This part carries the left side of a tilting display above the arm drive of a trainer. Positions are (back, up) in mm from the arm crank's axis; widths are from the midplane. Two M5 screws at (56, −2) and (185, 12) hold it on spacers that end at 61.5. Inside it is a plastic cover, up to 61 wide at the crank, with its top at 68 and its lower edge at −41. The display's M6 hinge is at (167, 107), with a friction washer against this part's inner face at 50.5. A 5 mm stop pin for the tilt sits 11.5 from the hinge, down and forward at 45°. A 22 mm turning sleeve passes at the axis. A 20 mm clamp sleeve moves between (168, −20) and (218, −20). Someone may push the display sideways; this side's share at the hinge is 25 N sideways and 50 N up or down. 1,500 a year.

The screws lie outside the cover and the hinge lies 11 mm further in, above it. One laser-cut plate with a joggle joins the two. I use 2.5 mm S355, bent 25° in and 25° back, starting 58 mm up. The sloping part passes over the cover's shoulder and ends near 83 mm, below the hinge.

The foot of the plate is long and ends level with the cover's lower edge. It has 5.5 mm holes for the screws and a 26 mm round cut-out that clears the turning sleeve by 2 mm. A 22 mm slot lets the clamp sleeve travel its 50 mm.

The ear has a 12.2 mm radius, a 6.6 mm hinge hole and a 5.2 mm hole in which the stop pin is welded.

The first bend is 51 mm wide and lies 49 mm below the hinge and 11 mm outside it. There 25 N sideways and 50 N upright add up to 1.8 Nm at most, about 33 MPa, far below the steel's 355.

CAD program (FreeCAD, mm):

```python
"""Left arm side."""

import math
import FreeCAD as App
import Part
from FreeCAD import Vector

CLEAR = {3: 3.4, 4: 4.5, 5: 5.5, 6: 6.6, 8: 9, 10: 11, 12: 13.5}  # ISO 273 medium
REACH = 50
ARM_FLOOR = -41
COVER_SLOT = 26
ARM_SIDE_Z, ARM_SIDE_T, ARM_SIDE_SCREWS = 61.5, 2.5, [(56, -2), (185, 12)]
ARM_SIDE = [(-56, ARM_FLOOR, 2), (269, ARM_FLOOR, 1.5), (218, 11, 300), (154, 58), (103, 58), (127, 20, 4), (43, 10, 400), (-56, -10, 3)]
EAR_Z, EAR_BEND, EAR_R, DISPLAY_AT = 50.5, 25, 12, (167, 107)
CLAMP_AT = (168, -20)
CLAMP_SLEEVE = (20, 66)
DISPLAY_STOP_R = 11.5
DISPLAY_STOP_ANGLE = 225
DISPLAY_STOP_D = 5


def sin(angle):
    return math.sin(math.radians(angle))


def cos(angle):
    return math.cos(math.radians(angle))


def polar(radius, angle, centre=(0, 0)):
    return centre[0] + radius * cos(angle), centre[1] + radius * sin(angle)


def outline(points):
    """A closed outline. A third number rounds that corner."""
    corners = []
    for before, here, after in zip([points[-1], *points], points, [*points[1:], points[0]]):
        p, size = Vector(*here[:2], 0), here[2] if len(here) > 2 else 0
        if not size:
            corners.append((p, None, p))
            continue
        back, on = (Vector(*before[:2], 0) - p).normalize(), (Vector(*after[:2], 0) - p).normalize()
        half = back.getAngle(on) / 2
        reach = size / math.tan(half)
        crown = p + (back + on).normalize() * (size / math.sin(half) - size)
        corners.append((p + back * reach, crown, p + on * reach))
    edges = []
    for (start, crown, end), following in zip(corners, [*corners[1:], corners[0]]):
        if crown is not None:
            edges.append(Part.Arc(start, crown, end).toShape())
        edges.append(Part.LineSegment(end, following[0]).toShape())
    return Part.Face(Part.Wire(edges))


def sheet(points, plane, thickness):
    """A flat of sheet metal that lies on a plane."""
    return outline(points).extrude(Vector(0, 0, thickness)).transformed(plane.toMatrix())


def through(places, diameter):
    return [Part.makeCylinder(diameter / 2, 400, Vector(x, y, 0)) for x, y in places]


def bend(plane, a, b, angle, thickness, radius):
    """A bend on the edge from a to b of a sheet that lies on a plane, left of that edge.

    Gives the bend and the plane of the next flat: its X runs back from b to a, its Y leads away from the bend.
    """
    a, b = plane.multVec(Vector(*a, 0)), plane.multVec(Vector(*b, 0))
    up = plane.Rotation.multVec(Vector(0, 0, 1))
    across = (a - b).normalize()
    if angle > 0:
        centre, axis = a + up * (thickness + radius), across
    else:
        centre, axis = a - up * radius, across * -1
    profile = Part.Face(Part.makePolygon([a, b, b + up * thickness, a + up * thickness, a]))
    solid = profile.revolve(centre, axis, abs(angle))
    turn = App.Rotation(axis, abs(angle))
    up = turn.multVec(up)
    rotation = App.Rotation(across, up.cross(across), up, "ZXY")
    return solid, App.Placement(centre + turn.multVec(b - centre), rotation)


def joggle(offset, angle, thickness, radius):
    """The flat between the two bends of a joggle, and how far the whole joggle runs on."""
    flat = (offset - (2 * radius + thickness) * (1 - cos(angle))) / sin(angle)
    return flat, flat * cos(angle) + (2 * radius + thickness) * sin(angle)


CLAMP_WAY = CLAMP_SLEEVE[0] + 2


def clamp_way(z, reach):
    """The slot that the clamp's sleeve passes, on the left."""
    (x, y), r, low = CLAMP_AT, CLAMP_WAY / 2, -z - reach
    a, b = Vector(x, y - r, low), Vector(x + REACH, y - r, low)
    c, d = Vector(x + REACH, y + r, low), Vector(x, y + r, low)
    wire = Part.Wire([
        Part.LineSegment(a, b).toShape(),
        Part.Arc(b, Vector(x + REACH + r, y, low), c).toShape(),
        Part.LineSegment(c, d).toShape(),
        Part.Arc(d, Vector(x - r, y, low), a).toShape(),
    ])
    return Part.Face(wire).extrude(Vector(0, 0, 2 * reach))


DISPLAY_STOP = polar(DISPLAY_STOP_R, DISPLAY_STOP_ANGLE, DISPLAY_AT)


def make_right_arm_side():
    """The side plate with its ear, which steps inward over the cover."""
    plate, t = App.Placement(Vector(0, 0, ARM_SIDE_Z), App.Rotation()), ARM_SIDE_T
    (rear, fold), (front, _) = ARM_SIDE[3:5]
    flat, run = joggle(ARM_SIDE_Z - EAR_Z, EAR_BEND, t, t)
    shift, neck = (22, 4), fold + run

    side = sheet(ARM_SIDE, plate, t)
    first_bend, slope = bend(plate, (rear, fold), (front, fold), -EAR_BEND, t, t)
    edge = (rear - front + shift[1], flat), (shift[0], flat)
    step = sheet([(0, 0), (rear - front, 0), *edge], slope, t)
    second_bend, _ = bend(slope, *edge, EAR_BEND, t, t)

    ear_plane = App.Placement(Vector(0, 0, EAR_Z), App.Rotation())
    ear = sheet([(front + shift[0], neck), (rear + shift[1], neck), polar(EAR_R, -50, DISPLAY_AT), polar(EAR_R, 122, DISPLAY_AT)], ear_plane, t)
    ear = ear.fuse(Part.makeCylinder(EAR_R + 0.2, t, Vector(*DISPLAY_AT, EAR_Z))).removeSplitter()

    part = side.multiFuse([first_bend, step, second_bend, ear]).removeSplitter()
    holes = [
        *through([(0, 0)], COVER_SLOT),
        *through(ARM_SIDE_SCREWS, CLEAR[5]),
        *through([DISPLAY_AT], CLEAR[6]),
        *through([DISPLAY_STOP], DISPLAY_STOP_D + 0.2),
    ]
    for hole in holes:
        part = part.cut(hole)
    return part


part = make_right_arm_side().mirror(Vector(0, 0, 0), Vector(0, 0, 1))
part = part.cut(clamp_way(ARM_SIDE_Z, 6))

result = part.removeSplitter()
Part.show(result)
```
